A toy robot has three identical gear units, and this housing holds each one's motor and gears; 300,000 are needed a year. Take the output axis and the motor's mounting face as datum, x towards the motor. The motor's shaft is at x = 13 mm; its can is 20.1 mm across, 15.1 mm over flats and 25 mm long, with a 6.1 mm boss. The output shaft has a 3 mm journal, turns at 127 rpm and gives up to 0.15 N m. Two gears turn on fixed 2 mm pins at (8.1, 8.7) and (-2.5, 10.7) mm; their tip radii are 8.35 and 9.1 mm, and they stand 2.4 and 4.9 mm above the face. A cover closes the gears in at 12.7 mm, and holds the pins' far ends and the shaft's second bearing. Two of the units lie in a 43.8 mm bore, which begins 1.7 mm above the face, with a slot of 14.4 x 2 mm at each end of the x line, from 22.4 out to 27 mm; the third hangs from its cover. A stop 0.1 mm behind each motor keeps it in.

The first gear reaches furthest from the output axis: 11.9 + 8.35 = 20.25 mm. A round chamber of 20.5 mm radius clears it, and a wall of 1.3 mm at the floor, which the draft thins to 1.0 mm at the mouth, still fits the bore.

Injection-moulded acetal lets the housing be its own bearing. At 127 rpm the 3 mm journal slides at only 20 mm/s, so a greased bore of 3.15 mm, 4.1 mm long, needs no bush. The mould also sets every gear centre at this end, as the cover's does at the other, so nothing is adjusted.

On the other side a sleeve 14 mm deep holds the motor, with 0.1 mm of play all round at the floor and, for draft, 0.3 mm at the mouth. Its flats face the output axis, which leaves room for the bearing's boss. The floor is bored for the motor's own boss, which centres the shaft.

The pins stand in blind seats, whose rims carry the gears at their two heights. Two lugs, 14 mm wide and as thick as the 1.6 mm floor, reach out to 23.8 mm and take the torque in the slots. Two bosses take the cover's screws.

The part in build123d (millimetres):

```python
"""Gear case."""

import math
from build123d import *

SMALL_PILOT = 1.75
SMALL_BOSS = 4.6
PIN_SEAT = 2.1
AXLE_RUN = 3.15
MODULE = 0.5
STAGES = (8, 32), (8, 35), (8, 36)
MESH_PLAY = 0.03  # the bores' play adds 0.15 under load
MOTOR_X = 13
FIRST_R = 11.9  # first pin from the axle
CASE_R, CASE_WALL, CASE_FLOOR, CASE_H = 21.7, 1.2, 1.6, 12.7
LUG_X, LUG_W = 23.8, 14  # two lugs of the floor that lie in the slots
SLEEVE_L, SLEEVE_PLAY = 14, 0.15
PLANES = (2.4, 4.4), (4.9, 7.5), (8, 12.4)  # the three meshes
GEAR_PIN_Z = 1
GEAR_PIN_BOSS = 4
COVER_SCREW_R, COVER_SCREW_ANGLES = 16.5, (155, 335)
BEARING_FOOT = -2.5
MOTOR_D = 20.1
MOTOR_FLATS = 15.1
MOTOR_BOSS_D = 6.1
UP = Align.CENTER, Align.CENTER, Align.MIN


def sin(degrees):
    return math.sin(math.radians(degrees))


def cos(degrees):
    return math.cos(math.radians(degrees))


def tan(degrees):
    return math.tan(math.radians(degrees))


def polar(r, degrees):
    return r * cos(degrees), r * sin(degrees)


def cone(tip, way, d, length, draft=0.8):
    """A boss or core pin: d across at its tip, widening along way."""
    if not draft:
        return Solid.make_cylinder(d / 2, length, Plane(tip, z_dir=way))
    return Solid.make_cone(d / 2, d / 2 + length * tan(draft), length, Plane(tip, z_dir=way))


def post(at, d, tip, root, draft=0.8):
    """The same along z, at x, y."""
    return cone((*at, tip), (0, 0, root - tip), d, abs(root - tip), draft)


def pilot(mouth, way, d, depth):
    """A cored hole for a thread-forming screw, d across a little inside its mouth."""
    return Solid.make_cone(d / 2 + 0.03, d / 2 + 0.03 - depth * tan(0.6), depth, Plane(mouth, z_dir=way))


def lead_in(at, way, d, size=0.3):
    """The chamfer at the mouth of a bore that runs along way."""
    return Solid.make_cone(d / 2 + size, d / 2 - 0.1, size + 0.1, Plane(at, z_dir=way))


def apex(a, b, opposite):
    """The angle between two sides of a triangle."""
    return math.degrees(math.acos((a * a + b * b - opposite * opposite) / (2 * a * b)))


CENTRES = [MODULE * sum(stage) / 2 + MESH_PLAY for stage in STAGES]
FIRST_ANGLE = apex(MOTOR_X, FIRST_R, CENTRES[0])
MOTOR_AT = MOTOR_X, 0
MOTOR_SEAT = Pos(*MOTOR_AT) * Rot(0, 0, 90)
FIRST_AT = polar(FIRST_R, FIRST_ANGLE)
SECOND_AT = polar(CENTRES[2], FIRST_ANGLE + apex(FIRST_R, CENTRES[2], CENTRES[1]))
COVER_SCREWS = [polar(COVER_SCREW_R, angle) for angle in COVER_SCREW_ANGLES]


def motor_outline(more):
    """The can's section with its flats across y, larger by more all round."""
    with BuildSketch() as outline:
        Circle(MOTOR_D / 2 + more)
        Rectangle(2 * MOTOR_D, MOTOR_FLATS + 2 * more, mode=Mode.INTERSECT)
    return outline.sketch


with BuildPart() as case:
    Box(2 * LUG_X, LUG_W, CASE_FLOOR, align=UP)
    add(post((0, 0), 2 * CASE_R - 0.1, CASE_H, 0))
    add(post((0, 0), 2 * (CASE_R - CASE_WALL), CASE_FLOOR, CASE_H), mode=Mode.SUBTRACT)
    # the motor's sleeve
    extrude(MOTOR_SEAT * motor_outline(SLEEVE_PLAY + CASE_WALL + 0.15), CASE_FLOOR)
    extrude(MOTOR_SEAT * motor_outline(SLEEVE_PLAY + CASE_WALL + 0.15), -SLEEVE_L, taper=0.8)
    extrude(MOTOR_SEAT * Pos(0, 0, -SLEEVE_L) * motor_outline(SLEEVE_PLAY + 0.15), SLEEVE_L, taper=0.8, mode=Mode.SUBTRACT)
    add(post(MOTOR_AT, MOTOR_BOSS_D + 0.1, 0, CASE_FLOOR, 0), mode=Mode.SUBTRACT)
    # axle bearing
    add(post((0, 0), 5.6, BEARING_FOOT, 0))
    add([post((0, 0), AXLE_RUN, BEARING_FOOT, CASE_FLOOR, 0), lead_in((0, 0, CASE_FLOOR), (0, 0, -1), AXLE_RUN)], mode=Mode.SUBTRACT)
    # pin seats, which the clusters stand on
    for at, (foot, _) in zip((FIRST_AT, SECOND_AT), PLANES):
        add(post(at, GEAR_PIN_BOSS, foot - 0.1, CASE_FLOOR))
        add([post(at, PIN_SEAT - 0.05, GEAR_PIN_Z, foot), lead_in((*at, foot - 0.1), (0, 0, -1), PIN_SEAT)], mode=Mode.SUBTRACT)
    for at in COVER_SCREWS:
        add(post(at, SMALL_BOSS, CASE_H, CASE_FLOOR))
        add(pilot((*at, CASE_H), (0, 0, -1), SMALL_PILOT, CASE_H - CASE_FLOOR), mode=Mode.SUBTRACT)

result = case.part
```
